Battery, cap and payload of a drone each need the module's half of a twist lock, 450 a year. Heights are from the joint face, toward the module.

The lock ring stays on the other half. Its bore is 98.2 mm and it reaches up to 7. Four lips of 44° start at 3.55, with a chamfer of 1.2 mm at 45° underneath; below them is room to radius 51.5. To lock, it turns by 45°, clockwise as seen from the module. Dowels of 4 and 3 mm stand 7.5 mm proud at radius 39, opposite each other and in line with gaps of the open ring.

A contact board, 66 mm square with corners cut to radius 43, must lie at 2.5, on four M3 screws at radius 39, 45° from the dowels. Contacts 51.8 × 16.2 mm reach it from below; a 1.6 mm foam ring of 60.6 × 64.6 mm seals it. The module's shell is 106 to 108 mm outside and 103.6 to 103.7 in bore, and is glued or sealed with a 1.5 mm O-ring.

A foam seal of 88 × 92 mm on the other half presses on the joint face. Contacts, seal and payload push the halves apart with 165 N. Outdoors.

Four lugs, 3.5 mm high and 34° long, pass the ring's 46° gaps with 6° to spare on each side. One flank of each is a spiral. It runs down the chamfer under the lip as the ring turns and pulls the module onto its seal. Locked, the lugs bear on about 57 mm², so 165 N makes 3 MPa.

The floor is 2.5 mm thick, which puts the board at its height. It has a 60 mm window for the contacts, with a rebate for the foam ring. Pockets between the screws thin it to 1.4 mm to save weight. The dowels' holes are blind, 8 mm deep in two bosses, so that no water gets in there. Their ends must be milled flat: only 1.2 mm is left above them, and the point of a 118° drill would reach 1.26 mm further in the wider one and pierce its boss.

Above the collar a 1 mm flange stops the shell, and a spigot of 103.4 mm with a groove takes O-ring or glue.

It is turned from 6061 tube, since nearly every fit is round. Board pocket and lugs are then milled.

The part in build123d (millimetres):

```python
"""Plug plate."""

import math
from collections import namedtuple
from functools import cache
from build123d import *

CORE_R = 53
SPIGOT_R = 51.7
SPIGOT_L = 5.8
LOCK_H = 7.2  # from the joint face to the flange
FLANGE_T = 1
PLATE_T = 2.5
NECK_R = 49
NECK_BORE_R = 46.8
PLATE_BORE_R, WINDOW_R = 49.6, 30
REBATE_R = 32.6
REBATE_DEPTH = 1.1
POST_R, POSTS = 39, 4  # circle of the screws that hold the contact board
CUTTER_R = 1.6  # inside corners at the lugs
LUGS = 4
LUG_R = 51.3
LUG_H = 3.5
LUG_ARC = 34
LUG_RAMP = 18
GUIDE_PINS = ((4, 90), (3, 270))
GUIDE_DEPTH, GUIDE_BOSS_W = 8, 6.6  # their holes are blind
RELIEF_R0, RELIEF_R1, POST_PAD_W = 34.5, 45.5, 12  # pockets between the posts lighten the plug plate
GLAND_W = 2
GLAND_DEPTH = 1.05
DOWN = (Align.CENTER, Align.CENTER, Align.MAX)
FLIP = Rot(180, 0, 0)
Bore = namedtuple("Bore", "at d depth kind sink")  # the z axis of "at" points out of the hole


def polar(r, angle):
    return r * math.cos(math.radians(angle)), r * math.sin(math.radians(angle))


def turns(count, start=0):
    return [Rot(0, 0, start + 360 * k / count) for k in range(count)]


def circle_of(count, r, z=0, start=0):
    return [turn * Pos(r, 0, z) for turn in turns(count, start)]


def segments(points):
    """The sides of a closed polygon as (start, end, middle of an arc or None). A third value rounds its corner, or chamfers it if negative."""
    corners = []
    for k, point in enumerate(points):
        here, size = Vector(point[:2]), point[2] if len(point) > 2 else 0
        a, b = ((Vector(points[i % len(points)][:2]) - here).normalized() for i in (k - 1, k + 1))
        half = math.radians(a.get_angle(b)) / 2
        back = size / math.tan(half) if size > 0 else -size
        middle = here + (a + b).normalized() * (size / math.sin(half) - size) if size > 0 else None
        corners.append((here + a * back, here + b * back, middle))
    sides = [side for corner, after in zip(corners, corners[1:] + corners[:1]) for side in (corner, (corner[1], after[0], None))]
    return [side for side in sides if (side[1] - side[0]).length > 1e-6]


def outline(points, plane=Plane.XY):
    """The sketch of such a polygon."""
    return plane * Face(Wire([Edge.make_line(a, b) if m is None else Edge.make_three_point_arc(a, m, b) for a, b, m in segments(points)]))


def section(points):
    """The sketch of a turned piece, from its (radius, height) corners."""
    return outline(points, Plane.XZ)


def bores(places, d, depth, kind="drill", sink=0):
    return [Bore(place, d, depth, kind, sink) for place in places]


def drill(holes):
    """Drilled, reamed and tapped holes in the part that is being built."""
    for size in dict.fromkeys((h.d, h.depth, h.sink) for h in holes):
        d, depth, sink = size
        with Locations(*[h.at for h in holes if (h.d, h.depth, h.sink) == size]):
            Cylinder(d / 2, depth, align=DOWN, mode=Mode.SUBTRACT)
            if sink:
                Cone(0, sink / 2, sink / 2, align=DOWN, mode=Mode.SUBTRACT)


def corners_at(sketch, r):
    return [v for v in sketch.vertices() if abs(math.hypot(v.X, v.Y) - r) < 1e-4]


POST_PLACES = circle_of(POSTS, POST_R, start=45)
SHELL_Z = LOCK_H + FLANGE_T
PLATE_STEP_Z = SHELL_Z + 1


def plate_back(spigot_r, flange_r, spigot_l=SPIGOT_L, lead_in=0.5):
    """The corners of the flange, and of the spigot for a shell."""
    return [(NECK_R, LOCK_H), (flange_r, LOCK_H), (flange_r, SHELL_Z), (spigot_r, SHELL_Z), (spigot_r, SHELL_Z + spigot_l, -lead_in), (PLATE_BORE_R, SHELL_Z + spigot_l), (PLATE_BORE_R, PLATE_STEP_Z, 0.5)]


PLUG_SECTION = [(WINDOW_R, 0), (LUG_R, 0, -0.4), (LUG_R, LUG_H, -0.2), (NECK_R, LUG_H), *plate_back(SPIGOT_R, CORE_R), (WINDOW_R, PLATE_STEP_Z)]
REBATE_Z = PLATE_T - REBATE_DEPTH
SOCKET_GLAND = (SPIGOT_R - GLAND_DEPTH, -SHELL_Z - 2 - GLAND_W, -SHELL_Z - 2)
PLUG_GLAND = (SOCKET_GLAND[0], -SOCKET_GLAND[2], -SOCKET_GLAND[1])  # takes an O-ring in the payload, glue in battery and cap
GUIDES = [(d, Pos(*polar(POST_R, azimuth))) for d, azimuth in GUIDE_PINS]
PLUG_HOLES = bores([p * FLIP for p in POST_PLACES], 3.4, PLATE_T, sink=6.8)
GUIDE_HOLES = [Bore(place * FLIP, d + 0.2, GUIDE_DEPTH, "drill", d + 1.6) for d, place in GUIDES]


def groove(r_floor, z0, z1, r_mouth=CORE_R + 1):
    return section([(r_floor, z0), (r_mouth, z0), (r_mouth, z1), (r_floor, z1)])


@cache
def plug_lugs():
    def flank(share):
        return polar(NECK_R + (LUG_R - NECK_R) * share, LUG_ARC / 2 - LUG_RAMP * share)
    with BuildSketch() as lug:
        with BuildLine():
            ThreePointArc(flank(-0.1), flank(0.6), flank(1.3))
            Polyline(flank(1.3), polar(CORE_R, -LUG_ARC / 2), (0, 0), flank(-0.1))
        make_face()
    with BuildSketch() as lugs:
        with PolarLocations(0, LUGS):
            add(lug.sketch)
        Circle(NECK_R)
        fillet(corners_at(lugs, NECK_R), CUTTER_R)
    return lugs.sketch


@cache
def plug_room():
    """The pocket for the board; two bosses stay, for the guide holes."""
    with BuildSketch() as room:
        Circle(NECK_BORE_R)
        with Locations(*[Rot(0, 0, azimuth) for _, azimuth in GUIDE_PINS]):
            SlotCenterPoint((NECK_BORE_R, 0), (POST_R, 0), GUIDE_BOSS_W, mode=Mode.SUBTRACT)
        fillet([v for v in corners_at(room, NECK_BORE_R) if abs(v.Y) > 1], 3.2)
    return room.sketch


@cache
def plug_reliefs():
    with BuildSketch() as reliefs:
        Circle(RELIEF_R1)
        Circle(RELIEF_R0, mode=Mode.SUBTRACT)
        with Locations(*POST_PLACES, *[Rot(0, 0, azimuth) * Pos(POST_R, 0) for _, azimuth in GUIDE_PINS]):
            Rectangle(20, POST_PAD_W, mode=Mode.SUBTRACT)
        fillet(reliefs.vertices(), 3.2)
    return reliefs.sketch


@cache
def make_plug_plate():
    with BuildPart() as plate:
        revolve(section(PLUG_SECTION), Axis.Z)
        extrude(Pos(0, 0, PLATE_T) * plug_room(), PLATE_STEP_Z - PLATE_T, mode=Mode.SUBTRACT)
        revolve(groove(WINDOW_R - 1, REBATE_Z, PLATE_T, REBATE_R), Axis.Z, mode=Mode.SUBTRACT)
        extrude(Pos(0, 0, REBATE_Z) * plug_reliefs(), REBATE_DEPTH, mode=Mode.SUBTRACT)
        revolve(groove(*PLUG_GLAND), Axis.Z, mode=Mode.SUBTRACT)
        with BuildSketch():
            Circle(CORE_R + 1)
            add(plug_lugs(), mode=Mode.SUBTRACT)
        extrude(amount=LUG_H, mode=Mode.SUBTRACT)
        drill(PLUG_HOLES + GUIDE_HOLES)
    return plate.part


result = make_plug_plate()
```
